- The part sits on a robot's elbow motor shaft and is caught by a pin when the power fails. The shaft may then slip inside it, which protects the gear.
- Shaft diameter at this place: 21.94 mm.
- It is clamped between two friction washers of 32 mm outside diameter. Datum: the lower washer's upper face.
- The pin stands 30 mm from the shaft's axis and is 8 mm thick. Its top is 1 mm below the datum when released and 2 mm above it when raised.
- A 2 mm stem on the pin always stands up through this plane.
- The shaft may turn at most 90° before the pin catches.
- Slip torque is up to 2.0 N m at the shaft, and speed up to 3,030 rpm.
- Slip must stay even over years of stops.
- Yearly need: 1,500.

A catch within 90° asks for four arms. They end at a radius of 28.3 mm. That clears the pin's stem by 0.7 mm and still overlaps the 8 mm pin by 2.3 mm.

The star is 2 mm thick, so the raised pin covers its full edge, and the released pin passes 1 mm below.

While the shaft slips, the load on one arm is 2.0 N m / 0.027 m = 74 N. With arms 6 mm wide, bending at the hub is 74 × 10.2 / 12 = 63 MPa. Fillets of 3 mm ease the corners there.

The blow of the catch is far harder. At 3,030 rpm the star's own inertia of 4.0 kg mm² carries 0.20 J, which arm, pin and bush must take as springs. They give by an estimated 0.17 mm per kN together, so the force peaks near 1.5 kN, and bending at the hub near 1,530 × 10.2 / 12 = 1,300 MPa. Soft C45 would yield; at 48 HRC it has a tensile strength of about 1,550 MPa. That leaves little in hand, so before the series starts a sample must be caught 1,000 times at 3,030 rpm without a crack or a bent arm.

The hub is 34 mm across, so the 32 mm washers bear on it all round. The 22.3 mm bore turns freely on the shaft.

It is a flat shape, so it is laser cut from C45. It is then hardened against the pin's blows, tempered to 48 to 52 HRC and ground on its faces, because flat, even faces keep the slip torque steady.

CAD program (CadQuery, mm):

```python
"""Elbow brake star."""

import math
import cadquery as cq

STAR_T, STAR_ARMS, STAR_ARM_W = 2, 4, 6
PIN_STEM_D = 2

tail_d = 22
pin_r = 30

hub = tail_d / 2 + 6

star = cq.Workplane("XY").circle(hub).extrude(STAR_T)
arm = cq.Workplane("XY").box(pin_r, STAR_ARM_W, STAR_T, centered=(False, True, False))
for i in range(STAR_ARMS):
    star = star.union(arm.rotate((0, 0, 0), (0, 0, 1), i * 360 / STAR_ARMS))

star = star.intersect(cq.Workplane("XY").circle(pin_r - PIN_STEM_D / 2 - 0.7).extrude(STAR_T))
star = (
    star.edges("|Z")
    .filter(lambda e: abs(math.hypot(e.Center().x, e.Center().y) - hub) < 0.01)
    .fillet(3)
)

result = star.cut(cq.Workplane("XY").circle(tail_d / 2 + 0.15).extrude(STAR_T))
```
